Design the central housing of a small robot servo. It carries motor, gear axes and board between two covers.

Datum: rear joint z=0, output axis x=0, millimetres.
- Front joint z=23.5; outline 40×20, R2, centred x=10.
- Both covers have lips 0.8 high, 0.55 inside the outline; the rear one stops for 4.6 at x=-10, y=0, where the shell has a notch 2 high.
- M2 case screws pass at x=-7.6 and 27.6, y=±7.6.
- Motor Ø17 at x=19.55, front face z=17.6, 4.4 W of heat, two M1.6 screws at y=±5.5; its Ø4 nose reaches z=18.6, its Ø3.5 pinion 21.8.
- Bearing Ø13 at x=0, z=16.5–20, outer ring's face from Ø11.2, 250 N.
- Sensor Ø11 below z=15.7, its Ø11 pilot up to z=16.1, M1.6 screws 8 out at ±60°.
- Bush Ø4.6 at x=11, flange seat z=20, 270 N.
- Bush Ø3.5 at x=20, flange seat z=25.4, 40 N, inside a turning hat bored Ø7.6 from z=21.85.
- Wheel Ø14.76 at x=11, z=20.25–21.45.
- Board top z=-5.2, M1.6 screws at x=11.7, y=±6.4.

Dry, 3,000 a year.

Motor, sensor, bearing and bushes share one deck, so I mill the shell from solid aluminium 6061-T6. It conducts the motor's heat, and 3,000 a year does not repay a casting tool.

The deck's top is at z = 20. It is 2.4 mm thick over the motor and 4.3 mm over the sensor, where it holds the bearing on a 0.8 mm shoulder with an 11.2 mm hole. The motor stands in a 17.04 mm bore, 16.6 mm long, which takes its heat away.

The outer bush sits above the motor pinion, so a 7 mm bridge rises from the deck, hollowed to 4.5 mm for the pinion. It clears the turning hat by 0.3 mm all round. A 2 mm high undercut lets the wheel run beneath it with 0.2 mm at the tips.

Two 3 mm pillars reach down to the board. Rebates 1 mm deep take the covers' lips with 0.05 mm of play. Elsewhere the outer walls are 1 mm or more.

The part in FreeCAD (millimetres):

```python
"""Middle shell, with z = 0 at its rear joint. The levels from SHELL_Z to BRIDGE_Z count from the rear cover's outer face, 9 mm lower."""

import math
import FreeCAD as App
import Part
from FreeCAD import Vector

CASE_L, CASE_W, CASE_R = 40, 20, 2
CASE_X = 10  # middle of the case, from the output axis
REAR_H = 9
SHELL_H = 23.5
EDGE = 0.3  # lead-in of the bearing's seat
BREAK = 0.15  # chamfer on small edges
SCREW_INSET = 2.4  # case screws, from the side and end faces
SCREW_HOLE = 2.2  # clears M2
LIP_INSET = 0.55
LIP_PLAY, REBATE_H = 0.05, 1  # in its rebate in the shell; each of the four faces may stray a quarter of the play
REBATE_INSET = LIP_INSET - LIP_PLAY / 2
CASE_SCREWS = [(CASE_X + i * (CASE_L / 2 - SCREW_INSET), j * (CASE_W / 2 - SCREW_INSET)) for i in (-1, 1) for j in (-1, 1)]
# gears: module, teeth, shift
MOTOR_PINION, FIRST_WHEEL = (0.3, 9, 0.4), (0.3, 48, -0.4)
SECOND_PINION, THIRD_WHEEL = (0.4, 9, 0.4), (0.4, 36, -0.4)
THIRD_PINION, OUTPUT_WHEEL = (0.5, 10, 0.4), (0.5, 34, -0.4)
FIRST_PINION_L = 3.3
SECOND_PINION_L = 5.3
THIRD_PINION_L = 7.4
MIDDLE_SEAT, OUTER_SEAT = 4.6, 3.5
THRUST_H = 0.15  # collars that keep the ends of the teeth off the thrust faces
FLANGE_T = 0.2
FLOAT = 0.1  # end play at a thrust face; the first gear has half of it at each end


def centres(pinion, wheel):
    module, teeth, shift = pinion
    return module * (teeth + wheel[1]) / 2


def tip_d(gear):
    module, teeth, shift = gear
    return module * (teeth + 2 + 2 * shift)


MIDDLE_X = centres(THIRD_PINION, OUTPUT_WHEEL)
OUTER_X = MIDDLE_X + centres(SECOND_PINION, THIRD_WHEEL)
MOTOR_X = MIDDLE_X + centres(MOTOR_PINION, FIRST_WHEEL)
B686_D, B686_WIDTH, B686_OUTER = 13, 3.5, 11.2  # output, in the deck and in the gear cover
SEAT_PRESS = 0.008
OUTPUT_SEAT = B686_D - SEAT_PRESS
NOTCH_W, NOTCH_H = 4.6, 2
WALL, CHAMBER_L, CHAMBER_R = 1, 19, 2.1  # room for the potentiometer
SEAT_H, SEAT_PLAY, END_ROOM = 17.6, 0.04, 4.6  # motor seat
DECK_T, DECK_SHOULDER = 2.4, 0.8  # the deck over the motor, and under the lower output bearing
BRIDGE_D, BRIDGE_GAP, UNDERCUT_H = 7, 0.2, 2  # carries the outer shaft over the motor pinion; the first wheel runs under it
PINION_ROOM_D, PINION_ROOM_H = 4.5, 4.8
SMALL_HOLE = 1.8  # clears M1.6
PILLAR_D, PILLAR_H, PILLAR_X, PILLAR_Y = 3, 5.2, 11.7, 6.4  # the board is screwed to two pillars beside the bus sockets
PILLARS = [(PILLAR_X, side * PILLAR_Y) for side in (-1, 1)]
M1_6_D, M1_6_PITCH = 1.6, 0.35
DRILL_POINT = 140
PILLAR_TAP, PILLAR_DRILL = 3.8, 4.6
MOTOR_D = 17
MOTOR_SCREW_Y = 5.5
POT_SCREW_R = 8
POT_EAR_ANGLE = 60
SHELL_Z = REAR_H
MOTOR_Z = SHELL_Z + SEAT_H  # the motor's front face
DECK_Z = MOTOR_Z + DECK_T
DECK_BEARING_Z = DECK_Z - B686_WIDTH
POT_Z = DECK_BEARING_Z - DECK_SHOULDER
FIRST_Z = DECK_Z + FLANGE_T + FLOAT / 2
THIRD_Z = FIRST_Z + FIRST_PINION_L + FLOAT / 2 + THRUST_H
GEARS_TOP = THIRD_Z + THIRD_PINION_L
SECOND_Z = GEARS_TOP - SECOND_PINION_L
THRUST_ROOM = THRUST_H + FLOAT + FLANGE_T  # from the end of a pinion's teeth to the face that its bush sits in
BRIDGE_Z = SECOND_Z - THRUST_ROOM
SHAFTS = [(MIDDLE_X, DECK_Z, MIDDLE_SEAT), (OUTER_X, BRIDGE_Z, OUTER_SEAT)]
DOWN = Vector(0, 0, -1)


def polar(radius, angle):
    return radius * math.cos(angle), radius * math.sin(angle)


POT_SCREWS = [polar(POT_SCREW_R, math.radians(side * POT_EAR_ANGLE)) for side in (-1, 1)]


def drilled_hole(d, depth):
    """A blind hole with its drill's point, from z = 0 down."""
    point = d / 2 / math.tan(math.radians(DRILL_POINT / 2))
    hole = Part.makeCylinder(d / 2, depth, Vector(0, 0, 0), DOWN)
    return hole.fuse(Part.makeCone(d / 2, 0, point, Vector(0, 0, -depth), DOWN))


def blind_thread(d, pitch, tapped, drilled):
    hole = drilled_hole(d - pitch, drilled)
    return hole.fuse(Part.makeCylinder(d / 2, tapped, Vector(0, 0, 0), DOWN))


def chamfered_seat(x, top, d, depth, edge):
    """A round seat from this height down, with the chamfer on its rim."""
    seat = Part.makeCylinder(d / 2, depth - edge, Vector(x, 0, top - depth))
    return seat.fuse(Part.makeCone(d / 2, d / 2 + edge, edge, Vector(x, 0, top - edge)))


def rounded_rectangle(x, length, width, r):
    """A face on z = 0, with its middle at (x, 0)."""
    x0, x1, y = x - length / 2, x + length / 2, width / 2
    c = r * (1 - math.sqrt(0.5))
    edges = [
        Part.LineSegment(Vector(x0 + r, -y, 0), Vector(x1 - r, -y, 0)),
        Part.Arc(Vector(x1 - r, -y, 0), Vector(x1 - c, -y + c, 0), Vector(x1, -y + r, 0)),
        Part.LineSegment(Vector(x1, -y + r, 0), Vector(x1, y - r, 0)),
        Part.Arc(Vector(x1, y - r, 0), Vector(x1 - c, y - c, 0), Vector(x1 - r, y, 0)),
        Part.LineSegment(Vector(x1 - r, y, 0), Vector(x0 + r, y, 0)),
        Part.Arc(Vector(x0 + r, y, 0), Vector(x0 + c, y - c, 0), Vector(x0, y - r, 0)),
        Part.LineSegment(Vector(x0, y - r, 0), Vector(x0, -y + r, 0)),
        Part.Arc(Vector(x0, -y + r, 0), Vector(x0 + c, -y + c, 0), Vector(x0 + r, -y, 0)),
    ]
    return Part.Face(Part.Wire([e.toShape() for e in edges]))


def case_outline(inset=0):
    return rounded_rectangle(CASE_X, CASE_L - 2 * inset, CASE_W - 2 * inset, CASE_R - inset)


def chamber_outline():
    """The room for the potentiometer, up to the rib of the motor seat."""
    return rounded_rectangle(CASE_X - CASE_L / 2 + WALL + CHAMBER_L / 2, CHAMBER_L, CASE_W - 2 * WALL, CHAMBER_R)


def end_room_outline():
    """The channel for the two case screws behind the motor."""
    return rounded_rectangle(CASE_X + CASE_L / 2 - WALL - END_ROOM / 2, END_ROOM, CASE_W - 2 * WALL, CHAMBER_R)


def well_outline():
    """The shell's share of the gear room."""
    return rounded_rectangle(CASE_X, CASE_L - 2 * WALL, CASE_W - 2 * WALL, CHAMBER_R)


deck = DECK_Z - SHELL_Z
shell = case_outline().extrude(Vector(0, 0, SHELL_H))
for z in (0, SHELL_H - REBATE_H):
    shell = shell.cut(case_outline(REBATE_INSET).translated(Vector(0, 0, z)).extrude(Vector(0, 0, REBATE_H)))
shell = shell.cut(Part.makeBox(4 * WALL, NOTCH_W, NOTCH_H, Vector(CASE_X - CASE_L / 2 - 2 * WALL, -NOTCH_W / 2, 0)))
shell = shell.cut(chamber_outline().extrude(Vector(0, 0, POT_Z - SHELL_Z)))
shell = shell.cut(end_room_outline().extrude(Vector(0, 0, SEAT_H)))
shell = shell.cut(Part.makeCylinder((MOTOR_D + SEAT_PLAY) / 2, SEAT_H, Vector(MOTOR_X, 0, 0)))
for x, y in PILLARS:
    shell = shell.fuse(Part.makeCylinder(PILLAR_D / 2, PILLAR_H + REBATE_H, Vector(x, y, -PILLAR_H))).removeSplitter()
    place = App.Placement(Vector(x, y, -PILLAR_H), App.Rotation(Vector(1, 0, 0), 180))
    shell = shell.cut(blind_thread(M1_6_D, M1_6_PITCH, PILLAR_TAP, PILLAR_DRILL).transformed(place.toMatrix()))
shell = shell.cut(well_outline().translated(Vector(0, 0, deck)).extrude(Vector(0, 0, SHELL_H)))

# seat of the lower output bearing
shell = shell.cut(Part.makeCylinder(B686_OUTER / 2, deck))
shell = shell.cut(chamfered_seat(0, deck, OUTPUT_SEAT, B686_WIDTH, EDGE))

bridge = Part.makeCylinder(BRIDGE_D / 2, BRIDGE_Z - DECK_Z, Vector(OUTER_X, 0, deck))
bridge = bridge.cut(Part.makeCylinder(tip_d(FIRST_WHEEL) / 2 + BRIDGE_GAP, UNDERCUT_H, Vector(MIDDLE_X, 0, deck)))
shell = shell.fuse(bridge).removeSplitter()
shell = shell.cut(Part.makeCylinder(PINION_ROOM_D / 2, PINION_ROOM_H, Vector(MOTOR_X, 0, SEAT_H)))
for x, top, seat_d in SHAFTS:  # the middle seat opens on the motor's face
    shell = shell.cut(chamfered_seat(x, top - SHELL_Z, seat_d, DECK_T + FLOAT, BREAK))

holes = [(x, y, SCREW_HOLE) for x, y in CASE_SCREWS]
holes += [(x, y, M1_6_D) for x, y in POT_SCREWS]
holes += [(MOTOR_X, side * MOTOR_SCREW_Y, SMALL_HOLE) for side in (-1, 1)]
for x, y, d in holes:
    shell = shell.cut(Part.makeCylinder(d / 2, SHELL_H, Vector(x, y, POT_Z - SHELL_Z)))

result = shell.removeSplitter()
Part.show(result)
```
